- Two on each robot, one on each side of the forearm: 800 a year. One shape should serve both sides.
- Datum: wrist pitch axis, on the casting's flat side; x points to the tool.
- The side face runs from x = −205 to 50. It is 113 mm high at the elbow end and rounded to a 50 mm radius about the axis. A collar stands up beyond x = −205.
- M3 threads: (−191, ±49), (−83, ±49), (11.3, ±42), (43.5, 0).
- On one side a belt runs between pulleys of 32 mm diameter at (0, 0) and 22 mm at (−118, −22). They reach 16 mm above the face. The small pulley's motor hangs from a plate that lies on the face, 3 mm thick, from x = −159 to −79 and y = −42 to −2; its screw heads reach 6.5 mm.
- On the other a spool turns about the axis, 33.5 mm in radius at 7 mm above the face and 18 mm in radius up to 17.5 mm.
- Indoors, 5 to 40 °C.

One moulding can serve both sides if it is symmetrical about the forearm's middle line, so I draw it that way, although the belt's small pulley lies to one side. That saves a second mould.

The taller neighbour is the spool, at 17.5 mm. The cover is 22 mm high with a 2.5 mm roof, which leaves 2 mm above the spool and 3.5 mm above the pulleys. Round the axis the raised part starts with a 39 mm radius and slopes in by 14°. Inside, that still gives about 35 mm at the level of the spool's 33.5 mm disc. Beside the motor's plate the inside is a good 43 mm from the middle line, which clears the plate's edge by about 1.5 mm.

A flat 3 mm flange surrounds the raised part, follows the casting's edge and stops about 1 mm short of the collar. Seven plain 3.4 mm holes take the screws. In ABS the slope and the 10 mm rounding at the top let it leave the mould freely.

The model, in CadQuery:

```python
"""Forearm cover. z = 0 is its seat on the casting; the wrist pitch axis, the brief's datum, is at x = 250, y = 0."""

import math
import cadquery as cq

FOREARM = 250
COVER_WALL = 2.5
COVER_SEAT = 3
CLEAR = {3: 3.4}


def polar(r, angle, about=(0, 0)):
    return (about[0] + r * math.cos(math.radians(angle)), about[1] + r * math.sin(math.radians(angle)))


def grid(xs, ys):
    return [(x, y) for x in xs for y in ys]


FORE_HALF = 58
FORK_R = 51
FORE_RIM = [(48, 7 - FORE_HALF, 7), (152, 40 - FORE_HALF, 40), (FOREARM, 0, FORK_R), (152, FORE_HALF - 40, 40), (48, FORE_HALF - 7, 7)]
FORE_BULGE, FORE_COVER_HEIGHT = [(90, -31, 16), (152, -16, 30), (FOREARM, 0, 39), (152, 16, 30), (90, 31, 16)], 22
FORE_SCREWS = grid((59, 167), (-49, 49)) + [polar(43.5, a, (FOREARM, 0)) for a in (-75, 0, 75)]


def normals(circles):
    """The outward direction of each tangent of an outline, in radians."""
    return [math.atan2(b[1] - a[1], b[0] - a[0]) - math.acos((a[2] - b[2]) / math.dist(a[:2], b[:2])) for a, b in zip(circles, circles[1:] + circles[:1])]


def arcs(circles):
    """Start, middle and end of each arc of an outline."""
    out, found = normals(circles), []
    for k, (x, y, r) in enumerate(circles):
        sweep = (out[k] - out[k - 1]) % math.tau
        found.append([polar(r, math.degrees(out[k - 1] + part * sweep), (x, y)) for part in (0, 0.5, 1)])
    return found


def inset(circles, by):
    """The outline moved inward."""
    return [(x, y, r - by) for x, y, r in circles]


def outline(circles, z):
    bends = arcs(circles)
    sketch = cq.Workplane("XY", origin=(0, 0, z)).moveTo(*bends[-1][2])
    for start, middle, end in bends:
        sketch = sketch.lineTo(*start).threePointArc(middle, end)
    return sketch.close().val()


def drafted(circles, z0, z1, edge, draft):
    """A prism that is widest at its foot, with its upper edge rounded."""
    top = inset(circles, (z1 - z0) * math.tan(math.radians(draft)))
    prism = cq.Solid.makeLoft([outline(circles, z0), outline(top, z1)], True)
    return cq.Workplane(obj=prism).faces(">Z").edges().fillet(edge)


def blister_cover(rim, bulge, height, screws, slope):
    """A flat flange with a raised blister."""
    room = inset(bulge, COVER_WALL / math.cos(math.radians(slope)) - (COVER_SEAT - 0.5) * math.tan(math.radians(slope)))
    holes = cq.Workplane("XY").pushPoints(screws).circle(CLEAR[3] / 2).extrude(COVER_SEAT)
    return (
        drafted(rim, 0, COVER_SEAT, 1.2, 3)
        .union(drafted(bulge, COVER_SEAT - 0.5, height, 10, slope))
        .cut(drafted(room, 0, height - COVER_WALL, 10 - COVER_WALL, slope))
        .cut(holes)
    )


rim = inset([(x + 3 if x < 100 else x, y, r) for x, y, r in FORE_RIM], 1.8)

result = blister_cover(rim, FORE_BULGE, FORE_COVER_HEIGHT, FORE_SCREWS, 14)
```
